This is the 1500 x 1000 mm working face of a fixture welding table; it carries 2,000 kg evenly spread and takes tooling in 28 +0.2/0 mm holes at 100 mm pitch, the first 50 mm from the edges, with bolts of 15 mm grip, while welders set out by marks every 50 mm and scrape off spatter. From its centre, x lengthwise, ribs support it along y = ±200 and x = ±250 mm, with locating tabs 20 x 8 mm and 3 mm high at (±350, ±200) and (±250, ±300); corner gussets have the same tabs at (574, 372), (574, 408), (622, -324), (658, -324) and the four points diametrically opposite. Side walls are welded flush under its rim, and 300 are needed a year.

The bolt grip sets the thickness at 15 mm. Across the 400 mm between ribs, a simply supported strip sees 0.0131 x 400²/8 = 262 N mm per mm of width. With 28 mm of every 100 lost to bores, that is about 10 N/mm² in S355.

The blank is laser cut from levelled plate. The 150 bores are machined after welding, so weld pull cannot shift them. Their 1.5 mm chamfer leads pins in and keeps bruises below the working face; a 0.5 mm chamfer behind gives the bolts a seat.

The tabs measure 21.5 mm across their corners, so drilled sockets of 22 mm centre them. Each socket is 3.5 mm deep plus the drill point, 10.1 mm in all, and never breaks through the working face. Lines 0.4 mm wide and 0.3 mm deep, every 50 mm, are engraved so that scraping does not remove them. The upper edges and the corners have 2 mm chamfers.

The model, in CadQuery:

```python
"""Top plate."""

import cadquery as cq

LENGTH = 1500
WIDTH = 1000
PLATE = 15  # the 15 mm class of system 28, flat to +-0.5 a metre as welded, without facing; its tooling is sold separately, with bolts for this grip
EDGE_CHAMFER = 2
BORE, PITCH = 28, 100  # weld table system 28: 28 +0.2/0 at 100
BORE_CHAMFER = 1.5
BACK_CHAMFER = 0.5  # the balls of a clamping bolt pull on it
LINE_PITCH, LINE_WIDTH, LINE_DEPTH = 50, 0.4, 0.3  # engraved setting-out lines
RELIEF = 40  # width and depth of the notches that leave room for a bolt behind an apron bore
SOCKET_D, SOCKET_DEPTH, SOCKET_POINT = 22, 3.5, 6.6  # drilled blind under the top
RIB_THICK = 8
LONG_RIB_X, CROSS_RIB_Y = 200, 250  # midway between rows of bores
LONG_TABS, CROSS_TABS = (-350, 350), (-300, 300)
LEG_INSET = 100
CORNER_RADIUS = 15
CORNER_IN = PITCH - RELIEF / 2
GUSSET_LENGTH, GUSSET_TABS = 110, (-18, 18)
GUSSET_PLACE = (CORNER_RADIUS - CORNER_IN + GUSSET_LENGTH / 2, CORNER_IN - RIB_THICK / 2, 0)  # flush with a free edge
LEG_X, LEG_Y = WIDTH / 2 - LEG_INSET, LENGTH / 2 - LEG_INSET
LEGS = ((LEG_X, -LEG_Y), (LEG_X, LEG_Y), (-LEG_X, LEG_Y), (-LEG_X, -LEG_Y))
TOP_TURN = cq.Location((0, 0, 0), (0, 0, 90))
SIDES = [cq.Location((0, 0, 0), (0, 0, angle)) for angle in (90, 270)]
ENDS = [cq.Location((0, 0, 0), (0, 0, angle)) for angle in (0, 180)]
LEG_PLACES = [cq.Location((x, y, 0), (0, 0, 90 * i)) for i, (x, y) in enumerate(LEGS)]
LONG_RIBS = [side * cq.Location((0, -LONG_RIB_X, 0)) for side in SIDES]
CROSS_RIBS = [end * cq.Location((0, -CROSS_RIB_Y, 0)) for end in ENDS]
GUSSETS = [leg * cq.Location(GUSSET_PLACE) for leg in LEG_PLACES]
SOCKETS = [(TOP_TURN.inverse * web * cq.Location((x, 0, 0))).toTuple()[0]
           for webs, tabs in ((LONG_RIBS, LONG_TABS), (CROSS_RIBS, CROSS_TABS), (GUSSETS, GUSSET_TABS)) for web in webs for x in tabs]


def system_bore(front_chamfer):
    """The room of one bore, with both its chamfers."""
    r = BORE / 2
    return (
        cq.Workplane("XZ")
        .polyline([(0, 0), (r + BACK_CHAMFER, 0), (r, BACK_CHAMFER), (r, PLATE - front_chamfer), (r + front_chamfer, PLATE), (0, PLATE)])
        .close()
        .revolve(360, (0, 0, 0), (0, 1, 0))
        .val()
    )


bore = system_bore(BORE_CHAMFER)
bores = (
    cq.Workplane("XY")
    .rarray(PITCH, PITCH, LENGTH // PITCH, WIDTH // PITCH)
    .eachpoint(lambda loc: bore.moved(loc))
)

socket = (
    cq.Workplane("XZ")
    .polyline([(0, 0), (SOCKET_D / 2, 0), (SOCKET_D / 2, SOCKET_DEPTH), (0, SOCKET_DEPTH + SOCKET_POINT)])
    .close()
    .revolve(360, (0, 0, 0), (0, 1, 0))
    .val()
)
sockets = cq.Workplane("XY").pushPoints(SOCKETS).eachpoint(lambda loc: socket.moved(loc))

cross_lines = (
    cq.Workplane("XY", origin=(0, 0, PLATE))
    .rarray(LINE_PITCH, LINE_PITCH, LENGTH // LINE_PITCH - 1, 1)
    .rect(LINE_WIDTH, WIDTH)
    .extrude(-LINE_DEPTH)
)
# the lengthwise half of the grid
long_lines = (
    cq.Workplane("XY", origin=(0, 0, PLATE))
    .rarray(LINE_PITCH, LINE_PITCH, 1, WIDTH // LINE_PITCH - 1)
    .rect(LENGTH, LINE_WIDTH)
    .extrude(-LINE_DEPTH)
)

blank = cq.Workplane("XY").box(LENGTH, WIDTH, PLATE, centered=(True, True, False))
top = (
    blank.edges("|Z").chamfer(EDGE_CHAMFER)
    .intersect(blank.faces(">Z").edges().chamfer(EDGE_CHAMFER))
    .cut(bores)
    .cut(sockets)
    .cut(cross_lines)
    .cut(long_lines)
)

result = top
```
